A robot's elbow needs a solid striker that meets a plastic buffer at either end of its swing. It stands on the flat face of a hardened gear ring. From the joint's axis, an M4 screw of the ring lies at radius 51 mm, and may pass through the striker. Two hardened 5 mm dowels stand 10 mm out of the face at radius 50.5 mm, 12° to each side of that screw; their spacing can be 0.04 mm out. The next screw heads, 7 mm across, are 30° away.

The striker runs in an arc groove of the other link, 10 mm wide at a mean radius of 50 mm. The groove begins 5.5 mm above the ring's face and its floor is at 16.5 mm. A crash brings 340 N m, from either side. It runs dry, indoors; 1,500 are needed a year.

At 50 mm radius, 340 N m is a blow of 6.8 kN. With the dowels' spacing uncertain, one dowel may take all of it: 6,800 / 19.63 = 346 MPa of shear in the hardened pin, and 6,800 / (5 x 10) = 136 MPa on its hole. That asks for quenched and tempered 42CrMo4, milled from bar and blackened.

The block is an arc 9 mm wide and 16 mm high, which leaves 0.5 mm at each side of the groove and over its top. Its 30° arc with round ends stays about 5 mm clear of the next screw heads.

The dowel holes are 5.1 mm, reamed, so the block slips over both pins despite the 0.04 mm. The thinnest wall beside them is 1.45 mm. The middle is cut down to 12 mm right across, so that the 4 mm screw head ends flush with the top.

The model, in CadQuery:

```python
"""Stop block. Its origin lies on the ring's face in the middle of the arc; the joint's axis is at x = -50, and z points away from the ring."""

from math import cos, radians, sin
import cadquery as cq

CLEAR = {3: 3.4, 4: 4.5, 5: 5.5}


def polar(r, angle):
    return r * cos(radians(angle)), r * sin(radians(angle))


RING_PCD = 102
BUFFER_R = 50
BLOCK_WIDE, BLOCK_ARC, BLOCK_HIGH, BLOCK_SEAT = 9, 30, 16, 12
BLOCK_SPOT = 12
BLOCK_PINS = [polar(50.5, angle) for angle in (-12, 12)]
BLOCK_PIN_HOLE = 5.1  # H7: the dowels are tight in the reducer, and the block slips over them


def arc_slot(at, r, wide, start, end):
    """An outline along an arc, with round ends."""
    ends, half, middle = [polar(r, start), polar(r, end)], wide / 2, (start + end) / 2
    tips = [tuple(a + b for a, b in zip(p, polar(half, angle))) for p, angle in zip(ends, (start - 90, end + 90))]
    outer, inner = ([polar(r + s * half, angle) for angle in (start, middle, end)] for s in (1, -1))
    return (
        at.moveTo(*outer[0])
        .threePointArc(outer[1], outer[2])
        .threePointArc(tips[1], inner[2])
        .threePointArc(inner[1], inner[0])
        .threePointArc(tips[0], outer[0])
        .close()
    )


BLOCK_TOP = cq.Workplane("XY", origin=(-BUFFER_R, 0, BLOCK_HIGH))

block = arc_slot(
    cq.Workplane("XY", origin=(-BUFFER_R, 0, 0)), BUFFER_R, BLOCK_WIDE, -BLOCK_ARC / 2, BLOCK_ARC / 2
).extrude(BLOCK_HIGH)

# flexspline screw
block = (
    block.copyWorkplane(BLOCK_TOP)
    .pushPoints([(RING_PCD / 2, 0)])
    .cboreHole(CLEAR[4], BLOCK_SPOT, BLOCK_HIGH - BLOCK_SEAT)
)

# dowel holes
block = block.copyWorkplane(BLOCK_TOP).pushPoints(BLOCK_PINS).hole(BLOCK_PIN_HOLE)

result = block
```
